One press of the thumb opens a jug's pour valve through this part. Zero is the pivot axis; x runs toward the handle, z up.

The dome over it has two forks, 11.5 mm apart inside and 1.3 mm thick, with notches for pins up to 4 mm. The notches are open below, where the stopper's flat top, at z = −2.3, keeps the pins from dropping out. The lever leaves through a slot 16.5 mm wide that starts at x = 44.5. Inside, the middle of the dome's roof is at z = 14.0 over the spring cup and falls to 10.5 where the slot starts. The slot's sill, at z = −2.0, crosses the dome's wall at x = 58 to 60 and ends the stroke.

The valve's spring cup is 14 mm across, centred at x = 25, with its rim at z = 3.5 when shut. It must go down at least 3 mm, against 17 N at the end. The thumb should feel less than 10 N, and needs a pad outside the dome. With steam in the jug people press with 20 N. The lever must never hold the valve open at rest. It should stand out by colour. Yearly: 200,000.

The forces ask for a lever ratio of about 2 or more. The cup is pressed at x = 27 and the lever is 70 mm long, so the thumb at 62.5 mm feels 17 × 27 / 62.5 = 7.3 N. A swing of 7 degrees reaches the sill and sinks the cup by 27 × sin 7° = 3.3 mm.

Red PP, injection moulded, gives the colour without paint. The lever is a channel open underneath, with 3 mm side walls and a cross rib as the cam. It rises over the spring cup, then drops toward the slot, where it is only about 5 mm deep. This is the weakest place: 20 N at 18 mm bends it to about 12 MPa, well within PP's strength for a short press. Creep under a long pour is still to be tested.

The pins are 3.8 mm thick and 16 mm over their ends. The mould parts along the lower edge and halves the pins, so it needs no slides.

The part in FreeCAD (millimetres):

```python
"""Thumb lever. A channel, open underneath, with a cross rib as its cam. Its origin is on the pivot."""

from math import radians, sin, tan
import FreeCAD as App
import Part
from FreeCAD import Vector

DRAFT = 1
PLAY = 0.2
PIVOT_D = 4
HUB_W = 11
CAM_X = 27
CAM_T = 2
LEVER_L, LEVER_W, PAD_R, LEVER_EDGE = 70, 16, 7.5, 1.2
LEVER_WALL = 3
LEVER_TOP = [(-2.3, 1.3, 1.6), (18, 11.8, 10), (34, 11.8, 20), (44.4, 8.9, 0.3), (45.2, 14.4, 1.5), (56, 9.4, 4), (72, 10.4)]
LEVER_UNDER = [(72, 6.1), (55.5, 5, 3), (44.5, 3.8, 5), (35, 4.8, 5), (CAM_X, 3.45, 5), (15, 4.6, 5), (1.5, -2.1, 2), (-2.3, -2.1, 1.9)]
LEVER_ROOM = [(2.2, -3), (2.3, 1.4), (18.4, 9.7), (34, 9.7), (46.2, 6.5), (47, 11.2), (55.5, 6.2), (72, 7.2), (72, -3)]


def outline(rows, inset=0):
    """A closed line through rows of (x, y, corner radius), drawn on XY; inset moves a counterclockwise one inwards."""
    corners = [Vector(*row[:2]) for row in rows]
    edges = []
    first = last = None
    for i, row in enumerate(rows):
        radius = row[2] if len(row) > 2 else 0
        back = (corners[i - 1] - corners[i]).normalize()
        ahead = (corners[(i + 1) % len(rows)] - corners[i]).normalize()
        half = back.getAngle(ahead) / 2
        inwards = (back + ahead).normalize()
        shift = inset if ahead.cross(back).z > 0 else -inset
        corner = corners[i] + inwards * (shift / sin(half))
        if radius:
            radius -= shift
        start = corner + back * (radius / tan(half))
        end = corner + ahead * (radius / tan(half))
        if i:
            edges.append(Part.LineSegment(last, start).toShape())
        else:
            first = start
        if radius:
            middle = corner + inwards * (radius / sin(half) - radius)
            edges.append(Part.Arc(start, middle, end).toShape())
        last = end
    edges.append(Part.LineSegment(last, first).toShape())
    return Part.Wire(edges)


def profile(rows):
    """A block with its outline on XZ, wider than the lever."""
    face = Part.Face(outline(rows))
    face.rotate(Vector(0, 0, 0), Vector(1, 0, 0), 90)
    face.translate(Vector(0, -LEVER_W, 0))
    return face.extrude(Vector(0, 2 * LEVER_W, 0))


def lever_plan(wall=0):
    """The lever seen from above, as a drafted block; with wall, the room in it."""
    hub, pad = HUB_W / 2 - wall, LEVER_W / 2 + 0.2 - wall
    side = [(-PIVOT_D, hub), (7, hub, 10), (20, pad, 10), (LEVER_L - wall, pad, PAD_R - wall)]
    rows = [(x, -y, *rest) for x, y, *rest in side] + side[::-1]
    height = 5 * PIVOT_D
    bottom = outline(rows)
    bottom.translate(Vector(0, 0, -PIVOT_D))
    top = outline(rows, height * tan(radians(DRAFT)))
    top.translate(Vector(0, 0, height - PIVOT_D))
    return Part.makeLoft([bottom, top], True, True)


rib_top = CAM_T / 2
rib_foot = rib_top - 6 * PIVOT_D * tan(radians(DRAFT))
rib = profile([
    (CAM_X - rib_foot, -3 * PIVOT_D),
    (CAM_X + rib_foot, -3 * PIVOT_D),
    (CAM_X + rib_top, 3 * PIVOT_D),
    (CAM_X - rib_top, 3 * PIVOT_D),
])
room = profile(LEVER_ROOM).cut(rib).common(lever_plan(LEVER_WALL))

part = profile(LEVER_TOP + LEVER_UNDER).common(lever_plan())
sides = []
for face in part.Faces:
    u0, u1, v0, v1 = face.ParameterRange
    if abs(face.normalAt((u0 + u1) / 2, (v0 + v1) / 2).z - sin(radians(DRAFT))) < 1e-3:
        sides.append(face)
edges = [edge for face in sides for edge in face.Edges]
rim = [edge for edge in edges if sum(edge.isSame(other) for other in edges) == 1]
part = part.makeFillet(LEVER_EDGE, rim).cut(room)

trunnions = Part.makeCylinder((PIVOT_D - PLAY) / 2, LEVER_W, Vector(0, LEVER_W / 2, 0), Vector(0, -1, 0))

result = part.fuse(trunnions).removeSplitter()
Part.show(result)
```
